- Holds the main switch of a model submarine in the flooded space behind the dry module, upright under an opening in the deck.
- Datum: hull axis; x aft from the module's rear cover, y starboard, z up.
- Cover: flat face at x 0, with two M4 threads at y ±20, z 56.
- Switch, axis at x 34: body 26 mm across the boat, 18 along it and 17 deep, with a 12 mm threaded neck. Nut and rubber boot stack 26 mm high on the panel, and the boot's tip must stand at z 81.
- Two tags hang 22 mm below the neck's shoulder, at y ±5. They carry battery current and must stay dry at 5 m, 0.05 N/mm²; the switch is made for potting.
- Its two 2.4 mm leads come from a post in the cover at y 0, z 31, which stands out 8 mm.
- A finger pushes the tip with up to 20 N.
- One per boat.

The tags stay dry only if they are cast in, so the bracket is also the mould: a cup, open below, round the switch's body. Printing in nylon powder makes cup, arms and foot in one piece.

The neck goes up through a 4 mm panel whose top lies at z 55, which puts the boot's tip at 81. The room is 0.3 mm larger than the body all round. Below the body its walls flare by 7 degrees, which leads the switch in; water pressure from below then presses the epoxy into the taper. The cup ends 3 mm below the tags' tips, so they are covered, and two 2.8 mm holes at z 31 let the leads in.

Two webs, 2.5 mm thick and 13 high, reach to an 8 mm foot with two M4 screws. A sideways 20 N at the tip loads them in opposite directions with 22 N each; at 26 mm that is 580/70 = 8 N/mm². Bending the webs sideways adds 10·7/13.5 = 5 N/mm², and the sum is safe for this nylon.

CAD program (build123d, mm):

```python
"""Switch bracket. Along x: a foot on the cover, two webs, and a cup that is open below.

x is counted from the front face of the dry module's bow collar here, behind the dome: the cover's flat face, x 0 in the brief, lies at x 378. y and z are the brief's.
"""

from build123d import *

HULL_R = 85
HULL_WALL = 2.5
BORE_R = HULL_R - HULL_WALL
TOWER_X = 262
VENT_X = [TOWER_X + step for step in (-150, -84, 84, 150)]
TUBE_X = 14
TUBE_L = 339
TUBE_PLAY = 1  # room for the dry module's tube to grow with heat
SOCKET_L = 16
FLANGE_X = TUBE_X + TUBE_L + TUBE_PLAY - SOCKET_L
FLANGE_L = 28
COVER_X = FLANGE_X + FLANGE_L
COVER_T = 12
WET_X = COVER_X + COVER_T
SWITCH_X = VENT_X[-1]
SWITCH_TIP_Z = BORE_R - 1.5
SWITCH_D = 12
SWITCH_BODY = (26, 18, 3)
SWITCH_H = 17
SWITCH_DEPTH = 22
SWITCH_TAG = (5, 6.3)
SWITCH_PANEL = 4
SWITCH_NUT_H = 3
BOOT_H = 23
CUP_TOP = SWITCH_TIP_Z - BOOT_H - SWITCH_NUT_H
SWITCH_Z = CUP_TOP - SWITCH_PANEL
CUP_WALL, CUP_PLAY, CUP_Z, ARM_H, CUP_FOOT_T, CUP_LUG_D = 2.5, 0.3, SWITCH_Z - SWITCH_DEPTH - 3, 13, 8, 10
CUP_FLARE = 7  # degrees: the cup's mouth leads the switch in, and the water's pressure seats the potting in it
CUP_SCREW_AT = ((-20, 56), (20, 56))
LEAD_AT = (0, 31)
LEAD_HOLE_D = 2.8
CLEAR = {3: 3.4, 4: 4.5, 5: 5.5, 6: 6.6}
UP = (Align.CENTER, Align.CENTER, Align.MIN)


def drilled(at, along, d, depth, **more):
    return dict(at=tuple(at), along=tuple(along), d=d, depth=depth, **more)


def drill(holes):
    """Cuts a list of holes into the part that is being built."""
    for hole in holes:
        with Locations(Plane(hole["at"], z_dir=hole["along"])):
            Cylinder(hole.get("ream", hole["d"]) / 2, hole["depth"], align=UP, mode=Mode.SUBTRACT)
            if "tap" in hole:
                Cylinder(hole["tap"] / 2, hole["tap_depth"], align=UP, mode=Mode.SUBTRACT)
            if "countersink" in hole:
                Cone(hole["countersink"] / 2, 0, hole["countersink"] / 2, align=UP, mode=Mode.SUBTRACT)


CUP_ROOM = (SWITCH_BODY[1] + 2 * CUP_PLAY, SWITCH_BODY[0] + 2 * CUP_PLAY, SWITCH_BODY[2])
TAG_EDGE_X = SWITCH_X - SWITCH_TAG[1] / 2
LEAD_HOLES = [drilled((TAG_EDGE_X, way * SWITCH_TAG[0], LEAD_AT[1]), (-1, 0, 0), LEAD_HOLE_D, CUP_ROOM[0]) for way in (1, -1)]


def cup_mouth():
    """The cup's room under the switch's body, which widens downward."""
    with BuildPart() as mouth:
        with BuildSketch(Plane.XY.offset(SWITCH_Z - SWITCH_H).reverse()):
            with Locations((SWITCH_X, 0)):
                RectangleRounded(*CUP_ROOM)
        extrude(amount=SWITCH_Z - SWITCH_H - CUP_Z, taper=-CUP_FLARE)
    return mouth.part


length, width = (size + 2 * CUP_WALL for size in CUP_ROOM[:2])
with BuildPart() as bracket:
    with BuildSketch(Plane.YZ.offset(WET_X)):
        SlotCenterPoint((0, CUP_SCREW_AT[0][1]), CUP_SCREW_AT[0], CUP_LUG_D)
        with Locations((0, CUP_TOP - ARM_H / 2)):
            Rectangle(width, ARM_H)
    extrude(amount=CUP_FOOT_T)
    with Locations(*[(WET_X, way * (width - CUP_WALL) / 2, CUP_TOP) for way in (1, -1)]):
        Box(SWITCH_X - WET_X, CUP_WALL, ARM_H, align=(Align.MIN, Align.CENTER, Align.MAX))
    for size, top, mode in (((length, width, CUP_ROOM[2] + CUP_WALL), CUP_TOP, Mode.ADD), (CUP_ROOM, SWITCH_Z, Mode.SUBTRACT)):
        with BuildSketch(Plane.XY.offset(CUP_Z)):
            with Locations((SWITCH_X, 0)):
                RectangleRounded(*size)
        extrude(amount=top - CUP_Z, mode=mode)
    add(cup_mouth(), mode=Mode.SUBTRACT)
    drill([drilled((SWITCH_X, 0, SWITCH_Z), (0, 0, 1), SWITCH_D + 0.4, SWITCH_PANEL), *LEAD_HOLES, *[drilled((WET_X, *place), (1, 0, 0), CLEAR[4], CUP_FOOT_T) for place in CUP_SCREW_AT]])

result = bracket.part
```
